Light bar mounting, toy car, 100,000 a year. One block sits against the inner side of each roof rail and carries one end of the light bar.

Datum: an upright pin axis, at the height of the rail's holes. The pin comes from above. It needs our standard 4.85 mm hole, and its lip catches in a 6.2 mm counterbore that begins 3.1 mm below the datum. Its collar, 6 mm across, reaches down to 3.2 mm above the datum.

Two horizontal cross axles stick out of the rail, 8 mm ahead of the pin axis and 8 mm behind it. They are 4.72 mm over arms 1.8 mm thick, and 8 mm long from the rail's face.

A child may lift the whole car by one end of the bar: 6 N upward, 8 mm ahead of the pin axis. All joints are made by hand.

The lift acts right above the front axle, so that end takes the full 6 N and the pin passes 48 N mm into the block.

It's an ABS moulding, 7.4 mm high and 7.8 mm thick, with round ends about the two axles. Solid ends of that thickness would sink and cool slowly. I open each into a fork with two 1.5 mm cheeks and a 4.8 mm gap. The cheeks hold the axle at its root and at its tip, which is where they best resist tilting.

Each cheek has a cross hole whose one slot narrows to 1.73 mm, so it grips the 1.8 mm arms. The pin hole crosses the solid middle, with 2 mm of wall to each fork at its waist.

Beside the pin hole the section bears under 3 MPa. The mould halves form the cross holes, and a slide from each side forms the pin hole and forks.

The part in build123d (millimetres):

```python
"""Forked block. A pin hole across the middle, and a cross hole through a fork at each end.
It is drawn lying on its side: the upright pin axis is y here, and the axles run along z."""

import math
from functools import cache
from build123d import *

PITCH = 8
GAP = 0.1  # every piece ends this far inside its grid cell
THICK = PITCH - 2 * GAP  # along a hole
WIDE = 7.4
HOLE_D = 4.85  # at its waist; the draft opens it to 4.9
COUNTERBORE_D, COUNTERBORE_DEPTH = 6.2, 0.8
CROSS_D, CROSS_ARM = 4.8, 1.85
CROSS_GRIP = 1.73  # one slot narrows to this at its inner corners and the other is clear, so the hub gives and a hand slides it on
DRAFT = 0.6
SLOPE = math.tan(math.radians(DRAFT))
OVER = 0.3  # cutters run this far past a face
CHEEK = 1.5
X, Y, Z = Vector(1, 0, 0), Vector(0, 1, 0), Vector(0, 0, 1)


def placed(origin, x_dir=X, z_dir=Z):
    return Location(Plane(Vector(origin), x_dir=x_dir, z_dir=z_dir))


@cache
def pin_hole(play=0.0):
    """The system's pin hole along z, counterbored at both ends."""
    r, floor, end = (HOLE_D + play) / 2, THICK / 2 - COUNTERBORE_DEPTH, THICK / 2 + OVER
    half = [(r + SLOPE * floor, floor), (COUNTERBORE_D / 2, floor), (COUNTERBORE_D / 2 + SLOPE * (end - floor), end), (0, end)]
    with BuildPart() as hole:
        with BuildSketch(Plane.XZ):
            Polygon(*[(x, -z) for x, z in half[::-1]], (r, 0), *half, align=None)
        revolve(axis=Axis.Z)
    return hole.part


@cache
def cross_socket(depth):
    """The system's cross hole: its mouth is at z = 0, and it narrows to -z."""
    r, arm, grip = CROSS_D / 2, CROSS_ARM / 2, CROSS_GRIP / 2
    half = [(arm, -r), (arm, -grip), (r, -arm), (r, arm), (arm, grip), (arm, r)]
    with BuildPart() as hole:
        with BuildSketch(Plane.XY.offset(-depth)):
            Polygon(*half, *[(-x, -y) for x, y in half], align=None)
        extrude(amount=depth + OVER, taper=-DRAFT)
    return hole.part


def crosswise_pin_hole():
    return placed((0, 0, 0), X, Y) * pin_hole()


def fork_gaps():
    with BuildPart() as gaps:
        with BuildSketch(Plane.XZ):
            with GridLocations(2 * PITCH + 1, 0, 2, 1):
                Rectangle(PITCH, THICK - 2 * CHEEK)
        extrude(amount=THICK / 2 + OVER, both=True, taper=-DRAFT)
    return gaps.part


with BuildPart() as part:
    with BuildSketch():
        SlotCenterToCenter(2 * PITCH, WIDE)
    extrude(amount=THICK / 2, both=True, taper=DRAFT)
    add([crosswise_pin_hole(), fork_gaps()], mode=Mode.SUBTRACT)
    with GridLocations(2 * PITCH, 0, 2, 1):
        add(cross_socket(CHEEK + GAP).moved(Pos(0, 0, THICK / 2)), mode=Mode.SUBTRACT)
        add(cross_socket(CHEEK + GAP).moved(Rot(180, 0, 0) * Pos(0, 0, THICK / 2)), mode=Mode.SUBTRACT)

result = part.part
```
